In an optical encoder, a glass disc turns between an emitter below and a sensor above. One part must keep dust off the disc's edge and hold the emitter. Heights are from the base plate it stands on.

- Disc: 33 mm across, from 9.2 to 10.2 mm, up to 5000 rpm.
- Sensor: underside at 10.6 mm, over the track at radius 14.5 mm, 180°.
- Emitter: metal can 4.7 mm across with a 5.4 × 0.5 mm rim; rim underside at 2.5 mm, beam square to the plate. It is pushed in from below and glued. Its legs, 4 mm long, and their wires run out through a 5 mm wide slot in the plate.
- Two M2.5 threads in the plate at radius 21.2 mm, 100 and 245°.
- Board posts stand outside a radius of 18.2 mm, centred at 18 to 30°, 150 to 162° and 270°.
- No stray light; about 105 °C.
- Build rate: 30,000 a year.

Joining shield and holder in one moulding fixes the emitter to the base with no extra bracket. Black PBT with 30% glass stops stray light and stays stiff at 105 °C.

The wall is 34.2 mm inside at the top, 0.6 mm clear of the disc. It ends at 10.4 mm: above the disc, yet 0.2 mm under the sensor. It is 0.8 mm thick there and thickens downward with 1° of draft on each face, still inside the posts.

The holder is a 7.6 mm column merged into the wall. Its stepped bore lets the can up from below until the rim meets a shoulder at 3 mm. That sets the height and, with the rim held flat against it while the glue sets, the beam upright. The bore, 4.76 mm at the top, centres the can; alone it would let it lean by about 2°. Two ears, 2.2 mm thick, take the screws.

CAD program (OpenSCAD, mm):

```openscad
// Dust ring. It keeps dust off the disc and holds the emitter under the track.
//
// Z is the disc's axis; the top of the base plate, from which heights are counted, lies at z = 99.

$fn = 144;

M25_CLEAR = 2.9;
PLATFORM_TO = 95.5;
BASE_T = 3.5;
BASE_TO = PLATFORM_TO + BASE_T;
POST_R = 21.2;
TRACK_R = 14.5;
TRACK_ANGLE = 180;
DUST_ID = 34.2;
DUST_WALL = 0.8;
DUST_TO = 109.4;
DUST_EAR_T = 2.2;
DUST_EAR_W = 5.6;
DUST_ANGLES = [100, 245];
HOLDER_D = 7.6;
HOLDER_TO = 105.5;
LED_AT = 101.5;
LED_D = 4.7;
LED_RIM = [5.4, 0.5];

eps = 0.01;

// How far a face at that angle moves over a length.
function lean(length, angle) = length * tan(angle);

inside = DUST_ID / 2;
slope = lean(DUST_TO - BASE_TO, 1);
shoulder = LED_AT + LED_RIM[1];
bore = LED_D / 2 + 0.03;
pocket = LED_RIM[0] / 2 + 0.1;

// A profile of (radius, z) revolved about Z.
module turned(profile) {
    rotate_extrude() polygon(profile);
}

// A drafted slot that is round about the origin and runs out along +X.
module keyhole(width, reach, height) {
    hull()
        for (x = [0, reach])
            translate([x, 0, 0])
                cylinder(h = height, r1 = width / 2, r2 = width / 2 - lean(height, 1));
}

module wall() {
    turned([
        [inside - slope, BASE_TO],
        [inside + DUST_WALL + slope, BASE_TO],
        [inside + DUST_WALL, DUST_TO],
        [inside, DUST_TO]
    ]);
}

module ears() {
    difference() {
        for (angle = DUST_ANGLES)
            rotate([0, 0, angle])
                translate([POST_R, 0, BASE_TO])
                    rotate([0, 0, 180])
                        keyhole(DUST_EAR_W, POST_R - inside, DUST_EAR_T);
        translate([0, 0, BASE_TO - 1])
            cylinder(h = DUST_EAR_T + 2, r = inside + DUST_WALL / 2);
    }
}

module ear_holes() {
    for (angle = DUST_ANGLES)
        rotate([0, 0, angle])
            translate([POST_R, 0, BASE_TO - eps])
                cylinder(
                    h = DUST_EAR_T + 2 * eps,
                    r1 = M25_CLEAR / 2 - lean(eps, 1),
                    r2 = M25_CLEAR / 2 + lean(DUST_EAR_T + eps, 1)
                );
}

module holder() {
    turned([
        [0, BASE_TO],
        [HOLDER_D / 2, BASE_TO],
        [HOLDER_D / 2 - lean(HOLDER_TO - BASE_TO, 1), HOLDER_TO],
        [0, HOLDER_TO]
    ]);
}

module led_bore() {
    turned([
        [0, BASE_TO - eps],
        [pocket + lean(shoulder - BASE_TO + eps, 1), BASE_TO - eps],
        [pocket, shoulder],
        [bore + lean(HOLDER_TO - shoulder, 1), shoulder],
        [bore - lean(eps, 1), HOLDER_TO + eps],
        [0, HOLDER_TO + eps]
    ]);
}

difference() {
    union() {
        wall();
        ears();
        rotate([0, 0, TRACK_ANGLE]) translate([TRACK_R, 0, 0]) holder();
    }
    ear_holes();
    rotate([0, 0, TRACK_ANGLE]) translate([TRACK_R, 0, 0]) led_bore();
}
```
